Two track beams of a small vehicle must be held apart and in line by a member across the middle. At each side a steel pivot pin of 16 mm diameter points inward and ends 130 mm from the vehicle's centre plane. An upright 6 mm hole runs through each pin, 14 mm from its inner end. The pins share one axis, 142 mm above the ground, and must not turn or pull out. A swinging strut's eye starts 169 mm from the centre plane and must stay free. In a skid turn each pin brings 350 N along its axis and 50 N m of bending. The hull passes as little as 20 mm above the axis, and 100 mm must stay clear over the ground. With the struts upright the hull is at its highest, and its belly is then 43 mm above the axis. It gets wet and muddy. Six are needed a year.

A round bar with a socket in each end does the job without welding. I take 30 mm 6061-T6 bar: its top stays 5 mm below the hull and its underside is 127 mm above the ground.

It is 337 mm long, which leaves 0.5 mm to each strut eye. The 16 mm sockets are 42.5 mm deep. The pins enter 38.5 mm, so they never bottom, and that length carries their bending.

A 6 mm cross hole, 144 mm from the centre plane, takes a spring pin through bar and pivot pin. It locks both turning and pull. The hole is upright and lies under the hull's belly, so for service the hull is first swung to its highest, which leaves 28 mm over the bar. Driven up 23 mm from below, the 30 mm spring pin then frees the pivot pin; it comes out of the bar once the bar is off. This hole is the weakest section: bore and cross hole leave a modulus of about 1,670 mm³, so 50 N m gives 30 MPa.

Both ends are faced and reamed, so the pins line up, and the bar is painted.

The model, in FreeCAD:

```python
"""Lower cross bar. z runs along its axis from the vehicle's centre plane, and y is up; the axis lies 142 mm above the ground."""

import FreeCAD as App
import Part
from FreeCAD import Vector

SIDES = -1, 1
STRUT_T = 12
STRUT_Y = (175, 327)
PIN_D = 16
PIN_FROM = 130
PLAY = 0.5
BAR_D, BAR_HALF = 30, STRUT_Y[0] - STRUT_T / 2 - PLAY
CROSS_PIN, CROSS_PIN_AT = 6, 14  # spring pin through bar and pivot pin, from the pivot pin's inner end

BAR_DEPTH = BAR_HALF - PIN_FROM + 4
d = BAR_D
half = BAR_HALF
pin_from = PIN_FROM

bar = Part.makeCylinder(d / 2, 2 * half, Vector(0, 0, -half))
holes = []
for s in SIDES:
    holes.append(Part.makeCylinder(PIN_D / 2, BAR_DEPTH, Vector(0, 0, s * half), Vector(0, 0, -s)))
    holes.append(Part.makeCylinder(CROSS_PIN / 2, d + 2, Vector(0, d / 2 + 1, s * (pin_from + CROSS_PIN_AT)), Vector(0, -1, 0)))
for hole in holes:
    bar = bar.cut(hole)

result = bar
Part.show(result)
```
